- Spacer ring between a slewing bearing and a heavy round table that turns on it. 40 a year.
- Measured from the turning axis, and up from the bearing's top face.
- Bearing: outer ring with a spigot 628 mm across, and 24 M16 threads on a circle of 596.
- Inside it, fixed screw heads reach out to a diameter of 514 and up to +4.
- At one place outside it stands a drive pinion. Its washer reaches in to radius 348, with its top at −5. Its bolt head begins at radius 367 and reaches +3.5.
- The table's underside must pass over all of these. Its flat seat for the ring, 530 to 700 mm across, stands 2 mm lower than the face round it.
- The table's screws pass through into the bearing. The table must return to the same place after removal.
- Turning torque up to 7 kN m.
- The table weighs 0.4 t and carries 2 t. It tilts with the bearing by up to 120°, so this weight also pulls across the joint.

Laid straight on the bearing, the table would strike both the inner screw heads and the pinion's bolt. A ring of 20 mm S235 lifts its seat by 18, and the face round the seat clears them by 18 + 2 − 4 = 16. The ring is cut by plasma, then recessed, drilled and countersunk.

The bore is 530 mm, 8 mm clear of the screw heads all round. The outside is 700 mm, which stays 17 mm short of the pinion's bolt head. The pinion's washer slips under the rim with 3 mm to spare.

A recess of 628.2 mm, 2 deep, centres the flange on the bearing. Twenty-four 17.5 mm holes stand over the bearing's threads, and 22 of them pass the table's screws. At 7 kN m each screw must hold only 7,000 / 0.298 / 22 = 1.07 kN by friction. With the table upright, the weight of 2.4 t adds 23.5 / 22 = 1.07 kN, which makes 2.1 kN at most.

Two 12 mm dowels on a circle of 660 place the table. They stand outside the recess with 10 mm of metal between. Their holes are reamed through flange and table together, and the two stay a pair.

The dowels tie the table to the flange alone. If only the table's screws held the flange, it would be loose once they are out: it could shift by 0.2 mm on the spigot, and turn, so the table might miss its old place. The other two holes, opposite each other, are therefore countersunk from above, for countersunk screws M16 x 40 that keep the flange on the bearing. The countersinks are 36 mm across, so the 33.6 mm heads lie 1.2 mm below the table's seat, and a hole slightly off its thread doesn't lift the table. The screws reach 40 + 1.2 − 18 = 23 mm into the bearing.

The dowels also fit half a turn out, so the flange has a punch mark on its rim at one of them. The table's designer is asked for a mark on the table's rim at the same dowel, and to leave out the two screws over the countersunk heads.

The model, in FreeCAD:

```python
"""Table flange. Its underside is z = 0, which lies 2 below the bearing's top face."""

import math
import FreeCAD as App
import Part
from FreeCAD import Vector

CLEAR = {4: 4.5, 5: 5.5, 6: 6.6, 8: 9, 10: 11, 12: 13.5, 14: 15.5, 16: 17.5}  # ISO 273 medium
TIGHT = 0.02


def polar(radius, angle, centre=(0, 0)):
    return centre[0] + radius * math.cos(math.radians(angle)), centre[1] + radius * math.sin(math.radians(angle))


def circle_of(diameter, count, start=0, centre=(0, 0)):
    return [polar(diameter / 2, start + 360 * k / count, centre) for k in range(count)]


DOWEL_D = 12
RING_SINK = 2
RING_SPIGOT = 628
TABLE_SCREWS = circle_of(596, 24, 7.5)
FLANGE_SCREWS, FLANGE_SINK = TABLE_SCREWS[::12], 36  # two countersunk screws M16 x 40 keep the flange on the bearing while the table is off
TABLE_FLANGE_D, TABLE_FLANGE_BORE, TABLE_FLANGE_T = 700, 530, 20
DOWEL_ANGLE, PUNCH_DEPTH = 30, 1.5  # the punch mark at the first dowel shows which way round the table goes
TABLE_DOWELS = circle_of(660, 2, DOWEL_ANGLE)
FLANGE_SEAT_D = RING_SPIGOT + 0.2


def drill(diameter, at=(0, 0)):
    return Part.makeCylinder(diameter / 2, TABLE_FLANGE_T + 2, Vector(*at, -1))


flange = Part.makeCylinder(TABLE_FLANGE_D / 2, TABLE_FLANGE_T)
flange = flange.cut(drill(TABLE_FLANGE_BORE))
flange = flange.cut(Part.makeCylinder(FLANGE_SEAT_D / 2, RING_SINK + 1, Vector(0, 0, -1)))
flange = flange.cut([drill(CLEAR[16], at) for at in TABLE_SCREWS])
for at in FLANGE_SCREWS:
    # 90 degree countersink
    flange = flange.cut(Part.makeCone(FLANGE_SINK / 2, 0, FLANGE_SINK / 2, Vector(*at, TABLE_FLANGE_T), Vector(0, 0, -1)))
flange = flange.cut([drill(DOWEL_D - TIGHT, at) for at in TABLE_DOWELS])
punch = Part.makeCone(
    2 * PUNCH_DEPTH, 0, 2 * PUNCH_DEPTH,
    Vector(*polar(TABLE_FLANGE_D / 2 + PUNCH_DEPTH, DOWEL_ANGLE), TABLE_FLANGE_T / 2),
    Vector(*polar(-1, DOWEL_ANGLE), 0),
)
flange = flange.cut(punch)  # half of it lies outside the rim

result = flange
Part.show(result)
```
